A swinging steel pin limits how far our robot's waist turns. It comes up through a cast slot, 141 by 21 mm, in the top of a block. Please design the rim round that slot, at least 5 mm high, so that chips and oil lying on the block don't wash in.

Take the slot's middle as datum. Two M8 threads lie on its long axis at ±90 mm. The pin is 88 mm wide and 19 mm thick, and its pivot is 70 mm below the block's top. It leans 19° each way along the slot until it lies against the casting. That blow must go into the casting and never into your part.

The pin's lean sets the opening. At the top of a 6.35 mm plate, 76.35 mm above the pivot, the pin's side reaches (44 + 76.35 sin 19°)/cos 19° = 72.8 mm from the middle. I end the opening at 75.8, so 3 mm stay clear when the pin lies against the casting. Across, 26 mm leaves about 3.5 mm on each side of the pin.

One flat piece of S235 gives the rim its height, so laser cutting is all the forming it needs. The outside is 244 by 64 mm. That leaves strips of 19 mm beside the opening and almost 10 mm of metal between its ends and the 9 mm screw holes. Tumbling takes off the burrs, and blackening is enough where oil drips anyway.

CAD program (build123d, mm):

```python
"""Stop plate."""

import math
from collections import namedtuple
from build123d import *

UP = (0, 0, 1)
FAR = (0, 1, 0)
REAR = (1, 0, 0)
ORIGIN = (0, 0, 0)
DRAFT = 1.3
CLEAR = {3: 3.4, 4: 4.5, 5: 5.5, 6: 6.6, 8: 9, 10: 11, 12: 13.5, 16: 17.5, 20: 22}


def rect(u0, u1, v0, v1, r=0):
    """Outlines are corners (u, v, radius); one corner alone is a circle."""
    return [(u0, v0, r), (u1, v0, r), (u1, v1, r), (u0, v1, r)]


def on(axis, level, spots):
    """Points of a plane square to that axis, in space."""
    k = "xyz".index(axis)
    return [(*p[:k], level, *p[k:2]) for p in spots]


STOP_BLOCK_H = 118
STOP_Z = 48
STOP_LEAN = 19
STOP_HALF = 44
STOP_PLATE_T, STOP_PLATE_SCREWS = 6.35, [(-90, 0), (90, 0)]
Bore = namedtuple("Bore", "way at d depth cored lead", defaults=(0, 0))  # at: the middle of its floor; cored: open as cast; lead: chamfer at the mouth
Flat = namedtuple("Flat", "way at w h depth r", defaults=(10,))  # a milled face or key seat
Groove = namedtuple("Groove", "way at d width bore")  # in a bore's wall; at: the middle of its lower flank; bore: a diameter that is clear
Turn = namedtuple("Turn", "way points cast_d")  # a turned contour (d, z), and the diameter that is clear of the casting


def facing(way, at=ORIGIN, x=None):
    return Plane(at, x_dir=x or (FAR if abs(way[0]) == 1 else REAR if way[0] == 0 else UP), z_dir=way)


def outline(corners):
    """A face on Plane.XY from corners (u, v, radius)."""
    if len(corners) == 1:
        return Face(Wire.make_circle(corners[0][2], Plane((*corners[0][:2], 0))))
    turns, edges = [], []
    for before, (u, v, r), after in zip(corners[-1:] + corners[:-1], corners, corners[1:] + corners[:1]):
        p = Vector(u, v)
        a, b = (Vector(before[:2]) - p).normalized(), (Vector(after[:2]) - p).normalized()
        half = math.acos(a.dot(b)) / 2
        turns.append((p + a * (r / math.tan(half)), p + (a + b).normalized() * (r / math.sin(half) - r), p + b * (r / math.tan(half))))
    for (start, middle, end), following in zip(turns, turns[1:] + turns[:1]):
        if (start - end).length > 1e-6:
            edges.append(Edge.make_three_point_arc(start, middle, end))
        if (end - following[0]).length > 1e-6:
            edges.append(Edge.make_line(end, following[0]))
    face = Face(Wire(edges))
    return face if face.normal_at().Z > 0 else outline(corners[::-1])


def prism(corners, axis, start, end, edge=0, draft=DRAFT, inset=0):
    """An outline drawn along an axis from start to end, with draft and a rounded far edge."""
    way = on(axis, math.copysign(1, end - start), [(0, 0)])[0]
    plane = facing(way, on(axis, start, [(0, 0)])[0])
    face = outline([(*tuple(plane.to_local_coords(Vector(p)))[:2], c[2]) for p, c in zip(on(axis, start, corners), corners)])
    if inset:
        face = Face(face.outer_wire().offset_2d(-inset))
    solid = Solid.extrude(face, (0, 0, abs(end - start)))
    if draft:
        solid = solid.draft(solid.faces().sort_by(Axis.Z)[1:-1], Plane.XY, draft)
    if edge:
        solid = solid.fillet(edge, solid.faces().sort_by(Axis.Z)[-1].edges())
    return solid.moved(plane.location)


def spun(points, plane=Plane.XY):
    """A solid of revolution about the plane's normal, from corners (d, z) or (d, z, radius)."""
    face = outline([(d / 2, z, r[0] if r else 0) for d, z, *r in points])
    return Solid.revolve(face.moved(Plane.XZ.location), 360, Axis.Z).moved(plane.location)


def sleeve(bore, d, start, end):
    return [(bore, start), (d, start), (d, end), (bore, end)]


def drill_size(holes):
    """Diameter and full depth of the drill that goes first."""
    if holes.kind == "tap":
        return round(holes.d - holes.pitch + 0.01, 1), holes.depth + 2 * holes.pitch
    return (holes.d - 0.2, holes.depth + 1) if holes.kind == "ream" else (holes.d, holes.depth)


def removed(cut):
    """The solids that one machined feature takes away."""
    if isinstance(cut, Bore):
        mouth = [(cut.d, cut.depth - cut.lead)] * bool(cut.lead) + [(cut.d + 2 * cut.lead, cut.depth)]
        return [spun([(0, 0), (cut.d, 0), *mouth, (0, cut.depth)], facing(cut.way, cut.at))]
    if isinstance(cut, Flat):
        return [prism(rect(-cut.w / 2, cut.w / 2, -cut.h / 2, cut.h / 2, cut.r), "z", 0, cut.depth, draft=0).moved(facing(cut.way, cut.at).location)]
    if isinstance(cut, Groove):
        return [spun(sleeve(cut.bore, cut.d, 0, cut.width), facing(cut.way, cut.at))]
    if isinstance(cut, Turn):
        return [spun([*cut.points, (cut.cast_d, cut.points[-1][1]), (cut.cast_d, cut.points[0][1])])]
    d, depth = drill_size(cut)
    end = [(cut.d, -cut.depth), (d, -cut.depth), (d, -depth)] if cut.kind == "tap" else [(cut.d, -depth)]
    mouth = [(cut.d + 2 * cut.lead, 0)] + [(cut.d, -cut.lead)] * bool(cut.lead)
    hole = spun([(0, 0), *mouth, *end, (0, -depth - 0.3 * d * (cut.kind != "sink" and d <= 25))])
    return [hole.moved(facing(cut.way, p).location) for p in cut.spots]


def machine(cuts):
    for cut in cuts:
        add(removed(cut), mode=Mode.SUBTRACT, clean=False)


def blank(corners, *windows):
    """A flat blank: its outline less windows and holes."""
    with BuildSketch() as flat:
        add(outline(corners))
        add([outline(w) for w in windows], mode=Mode.SUBTRACT)
    return flat.sketch


def drilled(spots, d):
    return [[(u, v, d / 2)] for u, v in spots]


def stop_slot(z):
    """Half the length of the stop pin's slot at a height: the pin lies flat against either end."""
    lean = math.radians(STOP_LEAN)
    return (STOP_HALF + (z - STOP_Z) * math.sin(lean)) / math.cos(lean)


def stop_plate_flat():
    end = stop_slot(STOP_BLOCK_H + STOP_PLATE_T) + 3  # the casting takes the blow, not this plate
    return blank(rect(-122, 122, -32, 32, 8), rect(-end, end, -13, 13, 2), *drilled(STOP_PLATE_SCREWS, CLEAR[8]))


flat = stop_plate_flat()
t = STOP_PLATE_T
cuts = ()

with BuildPart() as piece:
    extrude(flat, t, dir=UP)
    machine(cuts)

result = piece.part
```
